A small fan cools an instrument's power supply, and its 1.15 l/s has to be led along that supply instead of round it. Take the rear wall's inside, the fan's centre line and the insulating film on the floor as datum. The fan, 30 x 30 x 10 mm, sits on the wall with its centre 16.3 mm up. The supply is 50.8 mm wide, runs from 21 to 122.6 mm before the wall, and its tallest parts reach 31.9 mm. Its board stands 4.3 mm clear of the film.

Its mains leads rise 117.8 mm from the wall. Five leads of 1 to 2 mm have to leave beside the fan, to the left seen from outside the rear wall, about 10 mm up and 4 mm from the wall. The floor is free for 38 mm to each side, and there is 39 mm of height. The film starts 15.8 mm from the wall. The air reaches 60 °C, live parts are close by, and no mould may be made for the 4,000 needed yearly.

With no mould, I fold a tunnel from 0.5 mm flame-retardant polycarbonate film. A steel-rule die cuts it flat and it is bent warm over a form. Film also insulates, which sheet metal this close to live parts would not.

Inside, the tunnel is 57 mm wide and 34.5 high. That leaves 3.1 mm beside the supply and 2.6 over its tallest parts, so much of the air has to pass between the components. The 4.3 mm under the board stay open too, a ninth of the tunnel's section, and air that goes there cools only the board's underside. Feet of 8 mm turn outwards on both sides and carry the adhesive; they end 37 mm from the centre line. Their first 15.5 mm lie behind the film's edge, 0.5 mm above the bare floor, so the adhesive holds only the other 99 mm.

The tunnel starts 0.3 mm from the rear wall and ends at 114.8 mm, just short of the rising mains leads. A notch 8 mm long and 9 high in the left wall lets the five leads out. It also lets in a little air that misses the supply, which I accept so that the duct can slide back over leads already plugged in.

The model, in CadQuery:

```python
"""Air duct. Film tunnel over supply and fan.

x = 0 is the fan's centre line and z = 0 the top of the insulating film.
y = 0 is the rear wall's outside, 1.2 mm behind its inside.
"""

import cadquery as cq

FILM_T = 0.5
FILM_R = 1
DUCT_W, DUCT_H, DUCT_FOOT, DUCT_Y = 58, 35, 8, (1.5, 116)
NOTCH_L, NOTCH_H, NOTCH_UP = 8, 9, 10  # lets the five leads beside the fan out of the duct

rear, front = DUCT_Y
outside, inside = DUCT_W / 2, DUCT_W / 2 - FILM_T
foot = outside + DUCT_FOOT
half = [
    (inside, DUCT_H - FILM_T),
    (inside, 0),
    (foot, 0),
    (foot, FILM_T),
    (outside, FILM_T),
    (outside, DUCT_H),
]


def bends(body, *corners):
    """Lengthwise edges at the given (x, z) corners, on both sides of the duct."""
    return body.edges("|Y").filter(
        lambda e: any(
            abs(abs(e.Center().x) - x) < 0.01 and abs(e.Center().z - z) < 0.01
            for x, z in corners
        )
    )


duct = (
    cq.Workplane("XZ", origin=(0, rear, 0))
    .polyline(half + [(-x, z) for x, z in reversed(half)])
    .close()
    .extrude(rear - front)
)
# the hollow side of each bend first, so that the film stays whole
duct = bends(duct, half[0], half[4]).fillet(FILM_R)
duct = bends(duct, half[1], half[5]).fillet(FILM_R + FILM_T)

notch = cq.Workplane("XY", origin=(-DUCT_W / 2, rear, NOTCH_UP)).box(
    4 * FILM_T, 2 * NOTCH_L, NOTCH_H
)

result = duct.cut(notch)
```
